- This piece ties a carrier's front cross beam to the inner web of a main beam. There is one on each side.
- Datum: the cross beam's axis.
- Cross beam: 100 x 100 mm tube with 12 mm corner radii. It runs on past this piece on both sides.
- Main beam: 150 mm high, from axis height upward. It starts 58 mm behind the axis, behind an 8 mm end cap. Its web is flat except for the outer 16 mm at top and bottom.
- Load on each side, from a fork mast: 11 kN down and 26 kN rearward, acting 100 mm ahead of the axis and level with it. A plate on the outer web takes about half.
- Mast pivot plates are fixed to the cross beam's front face, which must stay clear.
- Outdoors. 240 needed a year.

The cross beam passes through this plate's plane, so the plate has to grip it from behind. I cut a jaw 101.4 mm high with 12 mm corners, into which the beam slides from the front. Its two arms lap 80 mm of the beam's depth and stop 20 mm short of the front face. A 100 mm tube may come up to 100.8 mm high (EN 10219-2), which is 0.2 mm too much for a jaw of 100.6 mm; this one leaves it 0.6 mm of play. The smallest tube, 99.2 mm, is centred with 1.1 mm above and below, which the fillet welds bridge. A tube's faces may also bulge, so each batch is measured across them before its plates are cut. If it comes over 100.8 mm, its jaws are cut 0.6 mm over the largest height measured.

Behind the jaw the plate narrows to 110 mm and laps the main beam's web for 197 mm. That width keeps the weld on the flat of the web. The knees are rounded, so the section changes gradually between the two beams.

It is laser-cut from 8 mm S355, flat and without bends. At the 110 mm neck, half of the 11 kN acts at 275 mm, and half of the 26 kN acts 75 mm below the neck's middle. Both bend it the same way, with 1.5 + 1.0 = 2.5 kN m, which is 154 MPa. The thrust itself adds 15 MPa. That makes about 169 MPa, under half of the steel's 355 MPa, even if the main beam's own web took nothing.

CAD program (FreeCAD, mm):

```python
"""Nose gusset: ties the nose beam (the front cross beam) to a main beam's inner web, with a jaw for the nose beam.
-y is ahead and z is up. The nose beam's axis lies at y = -1025, z = 300, and the plate is centred on x = 0."""

import math
import FreeCAD as App
import Part
from FreeCAD import Vector

BEAM = (100, 150, 8)
BEAM_Z = (300, 450)
BEAM_CAP = 8
NOSE_BEAM, NOSE_BEAM_Y, NOSE_BEAM_Z = (100, 100, 6), -1025, 300
BEAM_FRONT = NOSE_BEAM_Y + NOSE_BEAM[0] / 2 + BEAM_CAP
NOSE_CHEEK_T, NOSE_CHEEK_RIM, NOSE_CHEEK_KNEE, NOSE_CHEEK_END = 8, 14, -850, -770  # the plates on both webs of each main beam


def both(size, middle=0):
    return middle - size / 2, middle + size / 2


def prism(span, corners):
    """A polygon in y and z, extruded along x; a corner's third number is its radius."""
    points = [Vector(span[0], c[0], c[1]) for c in corners]
    bends = []
    for i, corner in enumerate(corners):
        point = points[i]
        r = corner[2] if len(corner) > 2 else 0
        if r:
            back = (points[i - 1] - point).normalize()
            ahead = (points[(i + 1) % len(points)] - point).normalize()
            half = back.getAngle(ahead) / 2
            start = point + back * (r / math.tan(half))
            middle = point + (back + ahead).normalize() * (r / math.sin(half) - r)
            end = point + ahead * (r / math.tan(half))
            bends.append((start, middle, end))
        else:
            bends.append((point, None, point))
    edges = []
    for (start, middle, end), following in zip(bends, bends[1:] + bends[:1]):
        if middle is not None:
            edges.append(Part.Arc(start, middle, end).toShape())
        edges.append(Part.LineSegment(end, following[0]).toShape())
    return Part.Face(Part.Wire(edges)).extrude(Vector(span[1] - span[0], 0, 0))


def window(size, centre, r=0, span=(-4000, 4000)):
    """A rectangle with round corners, extruded."""
    (y0, y1), (z0, z1) = both(size[0], centre[0]), both(size[1], centre[1])
    return prism(span, [(y0, z0, r), (y1, z0, r), (y1, z1, r), (y0, z1, r)])


def make_nose_cheek():
    """Closes the nose beam's end, and ties it to the main beam's outer web."""
    front, (low, top) = NOSE_BEAM_Y - NOSE_BEAM[0] / 2 - NOSE_CHEEK_T, both(NOSE_BEAM[1] + 2 * NOSE_CHEEK_RIM, NOSE_BEAM_Z)
    web = both(BEAM[1] - 5 * BEAM[2], sum(BEAM_Z) / 2)
    return prism(both(NOSE_CHEEK_T), [(front, low, 20), (BEAM_FRONT, low, 40), (NOSE_CHEEK_KNEE, web[0], 60), (NOSE_CHEEK_END, web[0], 40), (NOSE_CHEEK_END, web[1], 40),
                                      (BEAM_FRONT - BEAM_CAP, web[1], 40), (front, top, 20)])


part = make_nose_cheek()
part = part.cut(window((2 * NOSE_BEAM[0], 1.008 * NOSE_BEAM[1] + 0.6), (NOSE_BEAM_Y - NOSE_BEAM[0] / 2, NOSE_BEAM_Z), 2 * NOSE_BEAM[2]))  # the tube may come 0.8% high; cut higher if it measures more
part = part.cut(window((NOSE_BEAM[0], 3 * NOSE_BEAM[1]), (NOSE_BEAM_Y - 0.8 * NOSE_BEAM[0], NOSE_BEAM_Z)))

result = part
Part.show(result)
```
